Design the pinion on the waist motor of a robot. Heights count from the motor's flange along its shaft.

- The shaft is 24 mm in diameter, with a shoulder at 7 mm, an 8 mm key from 10 to 49 mm, and its end at 52 mm. The end has an M10 thread and takes a 28 mm washer.
- The pinion drives a gear of module 2.5 with 68 teeth and 20° pressure angle. Its teeth lie from 33 to 53 mm, at a centre distance of 110 mm.
- The motor is lowered into place with the pinion on it, through a 62 mm bore.

The torque peaks at 50 N m and reverses with every move. Top speed is about 3,560 rpm, in grease. Backlash in the pair should stay within 0.06 mm. One per robot, 300 robots a year.

The centre distance fixes the tooth count: 2 × 110 / 2.5 − 68 = 20. The tips are then 55 mm across and pass the 62 mm bore with 3.5 mm all round.

The peak torque gives 50 / 0.025 = 2,000 N at the pitch circle, about 125 MPa at the tooth root. Constant reversing calls for a hard skin on a tough core, so I use 16MnCr5: turned, broached, hobbed and case-hardened. The bore is ground afterwards and the flanks honed.

The teeth run from 32 to 54 mm, 1 mm past the mating gear at each end, so small errors in height cost no contact. A 40 mm hub reaches back to the shaft's shoulder. It is smaller than the 43.75 mm root circle, so the hob runs out freely.

The pinion ends 2 mm past the shaft, and the washer therefore clamps the pinion, not the shaft. About 6 mm of metal remains between keyway and tooth root.

The model, in CadQuery:

```python
"""Waist pinion."""

from math import acos, cos, degrees, pi, radians, sin, tan
import cadquery as cq

LEAD = 0.5  # lead-in chamfer
BACKLASH = 0.03
KEY_WIDTH, KEY_DEPTH = 8, 3.3  # DIN 6885 for a 24 mm shaft: width, depth in hub


def polar(r, angle):
    return r * cos(radians(angle)), r * sin(radians(angle))


def flank(module, count, radius, backlash=BACKLASH):
    """Half the angle that a 20 degree involute tooth spans at a radius."""
    involute, base = lambda a: tan(a) - a, module * count / 2 * cos(radians(20))
    return degrees((pi * module / 2 - backlash) / (module * count) + involute(radians(20)) - involute(acos(min(base / radius, 1))))


def teeth(module, count, low, backlash=BACKLASH):
    """The outline of a spur gear, with a tooth on +x."""
    pitch = module * count / 2
    root, start, tip = pitch - 1.25 * module, max(pitch - 0.85 * module, pitch * cos(radians(20))), pitch + module
    half = lambda r: flank(module, count, r, backlash)
    foot = half(start) + degrees(0.3 * module / root)
    outline = cq.Workplane("XY", origin=(0, 0, low)).moveTo(*polar(root, -foot))
    for k in range(count):
        middle = 360 * k / count

        def on(r, way):
            return polar(r, middle + way * half(r))

        def fillet_middle(way):
            a, b = on(root + 0.2 * module, way), polar(root + 0.1 * module, middle + way * foot)
            return a[0] * 0.75 + b[0] * 0.25, a[1] * 0.75 + b[1] * 0.25

        outline = (
            outline.threePointArc(fillet_middle(-1), on(start, -1))
            .threePointArc(on((start + tip) / 2, -1), on(tip, -1))
            .lineTo(*on(tip, 1))
            .threePointArc(on((start + tip) / 2, 1), on(start, 1))
            .threePointArc(fillet_middle(1), polar(root, middle + foot))
            .lineTo(*polar(root, middle + 360 / count - foot))
        )
    return outline.close()


MOTOR_SHOULDER = 7
SHAFT = 24
HUB = 40
PEDESTAL_TOP = 400
WAIST_MODULE, WAIST_TEETH, WAIST_GEAR_Z, WAIST_GEAR_T = 2.5, 20, 347, 20

# It sits on a motor's shaft against the shoulder; heights count from the motor's flange.
WAIST_PINION_END = PEDESTAL_TOP - WAIST_GEAR_Z + 1
low = WAIST_PINION_END - WAIST_GEAR_T - 2
r = SHAFT / 2
blank_r = WAIST_MODULE * (WAIST_TEETH / 2 - 1.3)

blank = (
    cq.Workplane("XZ")
    .polyline([
        (r + LEAD, MOTOR_SHOULDER),
        (HUB / 2 - LEAD, MOTOR_SHOULDER),
        (HUB / 2, MOTOR_SHOULDER + LEAD),
        (HUB / 2, low),
        (blank_r, low),
        (blank_r, WAIST_PINION_END),
        (r + LEAD, WAIST_PINION_END),
        (r, WAIST_PINION_END - LEAD),
        (r, MOTOR_SHOULDER + LEAD),
    ])
    .close()
    .revolve(360, (0, 0, 0), (0, 1, 0))
)

toothed_ring = (
    teeth(WAIST_MODULE, WAIST_TEETH, low)
    .moveTo(0, 0)
    .circle(WAIST_MODULE * (WAIST_TEETH / 2 - 1.4))
    .extrude(WAIST_PINION_END - low)
)

# The hub's keyway, toward +x
keyway = (
    cq.Workplane("XY", origin=(0, 0, MOTOR_SHOULDER))
    .rect(r + KEY_DEPTH, KEY_WIDTH, centered=(False, True))
    .extrude(WAIST_PINION_END - MOTOR_SHOULDER)
)

result = blank.union(toothed_ring).cut(keyway)
```
